The wheels of a toy-sized robot should look like car rims. Design the insert for the hub's open centre. Datum: the wheel's middle plane, outward positive. The hub has a seat 23.2 mm across at 10 mm, and its face is at 12 mm; nothing may stand out beyond that. Inside the seat is a well, 21.8 mm across, down to a web that lies between 4 and 5.6 mm. The web has three windows, 3.5 mm wide, from radius 9.5 to 11, at 0°, 144° and −144°, with 4 mm free below. The screw that holds the wheel sits in the centre, its head 5.6 mm across and up to 8 mm high. It must go in and out with the insert in place. No load but handling. Four per robot makes 8,000 a year.

Looks and a tool-free fit are the whole task, so this is an ABS moulding, painted silver. It is 23 mm across and ends at 11.9 mm, just inside the hub's face. Five open petals and five forked spokes give the rim its look, with raised ribs round the petals. The spokes dip 2 mm to a centre ring with a 5.8 mm bore, through which the wheel's screw and its head pass.

Three legs go down through the web's windows and hook inward under it with 0.15 mm of play. A leg is 1 mm thick and bends over 6.15 mm to clear a 0.4 mm barb: 1.5 x 1 x 0.4 / 6.15² = 1.6 % strain, which ABS bears for the few times it is fitted. The barbs are formed by fingers of the mould that reach through the petals, so no slides are needed.

CAD program (CadQuery, mm):

```python
"""Centre trim. Five open petals, joined by forked spokes to a sunken centre ring."""

import math
import cadquery as cq

DRAFT = 1
WEB_Z = 4
TRIM_D, TRIM_SEAT_Z, TRIM_TOP, TRIM_RIM_STEP = 23, 10, 11.9, 0.6
TRIM_SPOKES, TRIM_BORE, TRIM_HUB_R, TRIM_DISH, TRIM_DISH_R, TRIM_WINDOW_R = 5, 5.8, 3.9, 2, 6.2, 9.7
PETAL = [(3.7, 1.1), (5.3, 2.25), (10, 2.8)]  # one side of an open petal
FORK = [(6.9, 0.6), (10, 2.4)]  # one side of the window in a fork
TRIM_RIB, FLUTE_W = 1.1, 0.8
SNAP_ANGLES, SNAP_W, SNAP_T, SNAP_BARB, SNAP_NOSE = (0, 144, -144), 3, 0.95, 0.4, 1.5
SNAP_R, SNAP_PLAY = TRIM_WINDOW_R - 0.2, 0.15
BARB_Z = WEB_Z - SNAP_PLAY


def lean(height, angle=DRAFT):
    return height * math.tan(math.radians(angle))


def trim_underside():
    """From the axis outward, as radius and height."""
    low = TRIM_SEAT_Z - TRIM_DISH
    return [(0, low), (TRIM_HUB_R, low), (TRIM_DISH_R, TRIM_SEAT_Z), (TRIM_D / 2, TRIM_SEAT_Z)]


def mirrored(side):
    """The closed outline made of one side and its mirror image."""
    outline = [*[(x, -y) for x, y in side], *reversed(side)]
    return [*outline, outline[0]]


def at_snap_legs(profile):
    """A section turned about the axis and kept only at the three legs, which narrow toward their tips."""
    sector = (
        cq.Workplane("YZ")
        .polyline([(-SNAP_W / 2, 0), (SNAP_W / 2, 0), (SNAP_W / 2 + lean(TRIM_TOP), TRIM_TOP), (-SNAP_W / 2 - lean(TRIM_TOP), TRIM_TOP)])
        .close()
        .extrude(TRIM_D)
    )
    ring = (
        cq.Workplane(cq.Plane((0, 0, 0), (-1, 0, 0), (0, 1, 0)))
        .polyline(profile)
        .close()
        .revolve(360, (0, 0, 0), (0, 1, 0))
    )
    leg = sector.intersect(ring)
    return [leg.rotate((0, 0, 0), (0, 0, 1), angle) for angle in SNAP_ANGLES]


pitch, low, rim_top, foot = 360 / TRIM_SPOKES, TRIM_TOP - TRIM_DISH, TRIM_TOP - TRIM_RIM_STEP, TRIM_SEAT_Z - TRIM_DISH
fork_r, tip = FORK[0][0] + 0.1, BARB_Z - SNAP_NOSE

trim = (
    cq.Workplane("XZ")
    .polyline([*trim_underside(), (TRIM_D / 2, rim_top - 0.3), (TRIM_D / 2 - 0.3, rim_top), (fork_r, rim_top), (fork_r, TRIM_TOP),
               (TRIM_DISH_R - 0.4, TRIM_TOP), (TRIM_HUB_R - 0.3, low), (0, low)])
    .close()
    .revolve(360, (0, 0, 0), (0, 1, 0))
)

# a raised rib runs round each petal
ribs = (
    cq.Sketch()
    .parray(0, 0, 360, TRIM_SPOKES)
    .polygon(mirrored([(PETAL[1][0] + 0.3, PETAL[1][1] + TRIM_RIB), (TRIM_D / 2, PETAL[2][1] + TRIM_RIB + 0.2)]))
    .reset()
    .circle(TRIM_WINDOW_R + TRIM_RIB, mode="i")
    .circle(TRIM_DISH_R + 0.5, mode="s")
    .clean()
    .reset()
    .vertices()
    .filter(lambda v: math.hypot(v.X, v.Y) > TRIM_WINDOW_R and abs(v.Y) > 0.01)
    .fillet(TRIM_RIB)
    .reset()
)
trim = trim.union(cq.Workplane("XY", origin=(0, 0, rim_top)).placeSketch(ribs).extrude(TRIM_RIM_STEP))

openings = (
    cq.Sketch()
    .parray(0, 0, 360, TRIM_SPOKES)
    .polygon(mirrored(PETAL))
    .reset()
    .parray(0, pitch / 2, 360, TRIM_SPOKES)
    .polygon(mirrored(FORK))
    .reset()
    .circle(TRIM_WINDOW_R, mode="i")
    .circle(TRIM_HUB_R + 0.05, mode="s")
    .circle(TRIM_BORE / 2 + 0.05)
    .clean()
    .reset()
)
trim = trim.cut(
    cq.Workplane(cq.Plane((0, 0, TRIM_TOP), (1, 0, 0), (0, 0, -1)))
    .placeSketch(openings)
    .extrude(TRIM_TOP - foot + 0.1, taper=DRAFT)
)

# a flute down each spoke
flute = (
    cq.Workplane("XZ")
    .polyline([(TRIM_HUB_R, low), (TRIM_DISH_R - 0.5, TRIM_TOP - 0.45), (TRIM_DISH_R - 0.5, TRIM_TOP), (TRIM_HUB_R, TRIM_TOP)])
    .close()
    .extrude(FLUTE_W / 2, both=True)
)
for k in range(TRIM_SPOKES):
    trim = trim.cut(flute.rotate((0, 0, 0), (0, 0, 1), (k + 0.5) * pitch))

for leg in at_snap_legs([(TRIM_WINDOW_R, TRIM_SEAT_Z), (SNAP_R, BARB_Z), (SNAP_R - SNAP_BARB, BARB_Z), (SNAP_R - SNAP_BARB, BARB_Z - 0.4), (SNAP_R + 0.1, tip), (SNAP_R + SNAP_T, tip),
                         (TRIM_WINDOW_R + SNAP_T + 0.05, TRIM_SEAT_Z)]):
    trim = trim.union(leg)

result = trim
```
